This end plate closes a sliding battery pack that rides along a beam. Heights are from the beam's axis. Fourteen sticks, 33 mm across, end 11.7 mm aft of its front face: ten at 72 mm radius, 27.7° apart, and four at 38.5 mm, 53° apart, all centred about the bottom. The 25.4 mm square beam, with a rail up to 22.7 mm and cables up to 18.8 mm out at one side, passes through. A lead-screw nut, 18 mm with flange screws on a 25 mm circle, sits 54 mm up and pushes with 450 N, 900 at most. Also joining are a saddle (two M4 screws at ±22, 32.7 up), four M5 tie rods at 85 mm radius (62°, 118°, 214.6°, 325.4°), a sensor rod (M4, 80 up), a fuse holder and the leads. Fixed bars start at 92 mm radius. Dry; 40 a year.

Fourteen pockets and a nut seat in one disc mean milling, and 6061-T6 plate keeps it light. The blank is laser-cut to 181 mm, which clears the fixed bars by 1.5 mm.

I use 15.88 mm plate. The 11.7 mm pockets then leave a floor of 4.2 mm, with a 6 mm hole in each for the leads. The pockets are 33.4 mm across, for easy entry. Only about 1 mm of wall is left between neighbours, and that is the price of fitting fourteen sticks.

A window 38 × 40.5 mm passes the beam, rail and cables. It clears the outermost cable by only 0.2 mm, though, and sharp edges would chafe that cable as the pack slides, so the window's rims are rounded by 1 mm on both faces. That adds no room, so I also ask the cables' designer to have them taped side by side to the beam's flat side: the thickest, 4 mm, then reaches 12.7 + 4 = 16.7 mm, and the window's side, at 19 mm, clears it by 2.3 mm. The nut goes through an 18.1 mm bore with four screws, so its push enters the full thickness of the plate. The saddle's screws are counterbored from aft. The sensor rod gets a blind M4 thread, the fuse holder two M3 ones, and the pack's lead an 8.5 mm hole.

The model, in build123d:

```python
"""Pack aft plate."""

import math
from build123d import *

PLATE_16 = 15.88
PITCH = {2: 0.4, 2.5: 0.45, 3: 0.5, 4: 0.7, 5: 0.8, 6: 1, 8: 1.25}  # ISO coarse threads
CLEAR = {2: 2.4, 2.5: 2.9, 3: 3.4, 4: 4.5, 5: 5.5, 6: 6.6, 8: 9}  # ISO 273 clearance holes
CAP_HEAD = {2: 3.8, 2.5: 4.5, 3: 5.5, 4: 7, 5: 8.5, 6: 10, 8: 13}  # ISO 4762
LEAD_IN = 0.5
ROD_ANGLES = (45, 135, 225, 315)
STICK_D = 33
STICK_L = 284
STICK_PLAY = 0.2
STICK_LEAD_D = 6
PAD_FITTED = 2
STICK_ROOM = STICK_L + PAD_FITTED
PITCH_STOP = 50.3
BEAM = 25.4
GUIDE_H = 16
DRIVE_L = 70
SCREW_Z = 54
SENSOR_Z = 80
SADDLE_L = 46
SADDLE_T = 8
SADDLE_SCREW_Y = 22
SADDLE_Z = BEAM / 2 + GUIDE_H
SADDLE_AT = DRIVE_L / 2 + PITCH_STOP + SADDLE_L / 2
PACK_HALF = SADDLE_AT + SADDLE_L / 2  # to the inside of each end plate
PACK_R, PACK_POCKET = 90.5, STICK_ROOM / 2 - PACK_HALF
OUTER_STICKS, INNER_STICKS = (72, 10, 27.7), (38.5, 4, 53)  # radius, count and step about the bottom
PACK_ROD_R, PACK_ROD_ANGLES = 85, (62, 118, 214.6, 325.4)
BEAM_WINDOW = (38, -15.5, 25)
WINDOW_RIM_R = 1  # spares the cables along the beam as the pack slides
PACK_LEAD_AT = (-30, 60)
PACK_LEAD_D = 8.5
NUT_D = 18
NUT_PCD = 25
SENSOR_TIP = 6
FUSE_EARS = 17
PACK_FUSE_AT = (-40, 30)
HANG = (Align.CENTER, Align.CENTER, Align.MAX)


def polar(radius, angles):
    return [(radius * math.cos(math.radians(a)), radius * math.sin(math.radians(a))) for a in angles]


def face_at(point, normal):
    """A place on a face; holes made there run against the normal."""
    return Location(Plane(point, z_dir=normal))


def on(height, points):
    return Locations(*[(u, v, height) for u, v in points])


def bore(d, depth, lead_in=0.0):
    Cylinder(d / 2, depth, align=HANG, mode=Mode.SUBTRACT)
    if lead_in:
        Cone(d / 2, d / 2 + lead_in, lead_in, align=HANG, mode=Mode.SUBTRACT)


def tapped(m, depth):
    """A blind thread, and the tap drill's hole under it."""
    bore(m, depth)
    bore(m - PITCH[m], depth + 2 * PITCH[m])


def counterbored(m, depth):
    """For ISO 4762 heads."""
    bore(CLEAR[m], depth)
    bore(math.ceil(CAP_HEAD[m] + 1), m + 0.5)


PACK_STICKS = [p for r, count, step in (OUTER_STICKS, INNER_STICKS) for p in polar(r, [270 + step * (k - (count - 1) / 2) for k in range(count)])]
PACK_FUSE_SCREWS = [(PACK_FUSE_AT[0], PACK_FUSE_AT[1] + side * FUSE_EARS) for side in (-1, 1)]
SADDLE_SCREWS = [(side * SADDLE_SCREW_Y, SADDLE_Z + SADDLE_T / 2) for side in (-1, 1)]
NUT_SCREWS = [(y, SCREW_Z + z) for y, z in polar(NUT_PCD / 2, ROD_ANGLES)]


def pack_plate(plan, inner):
    """An end plate of the pack; the sticks sit in its inner face, which looks along z (1) or against it (-1)."""
    inside, outside = (PLATE_16, 0)[::inner]
    width, low, high = BEAM_WINDOW
    with BuildPart() as plate:
        extrude(plan, PLATE_16)
        with BuildSketch():
            with Locations((0, (low + high) / 2)):
                RectangleRounded(width, high - low, 4)
        extrude(amount=PLATE_16, mode=Mode.SUBTRACT)
        fillet([e for face in plate.faces().filter_by(Axis.Z) for rim in face.inner_wires() for e in rim.edges()], WINDOW_RIM_R)
        with Locations(*[face_at((y, z, inside), (0, 0, inner)) for y, z in PACK_STICKS]):
            bore(STICK_D + 2 * STICK_PLAY, PACK_POCKET, LEAD_IN)
        with Locations(*[face_at((y, z, outside), (0, 0, -inner)) for y, z in SADDLE_SCREWS]):
            counterbored(4, PLATE_16)
    return plate.part


with BuildSketch() as disc:
    Circle(PACK_R)
with BuildPart() as plate:
    add(pack_plate(disc.sketch, -1))
    for points, d in ((polar(PACK_ROD_R, PACK_ROD_ANGLES), CLEAR[5]), (PACK_STICKS, STICK_LEAD_D), ([(0, SCREW_Z)], NUT_D + 0.1), (NUT_SCREWS, CLEAR[3]), ([PACK_LEAD_AT], PACK_LEAD_D)):
        with on(PLATE_16, points):
            bore(d, PLATE_16)
    with Locations(face_at((0, SENSOR_Z, 0), (0, 0, -1))):
        tapped(4, SENSOR_TIP + 2)
    with on(PLATE_16, PACK_FUSE_SCREWS):
        tapped(3, 6.5)

result = plate.part
```
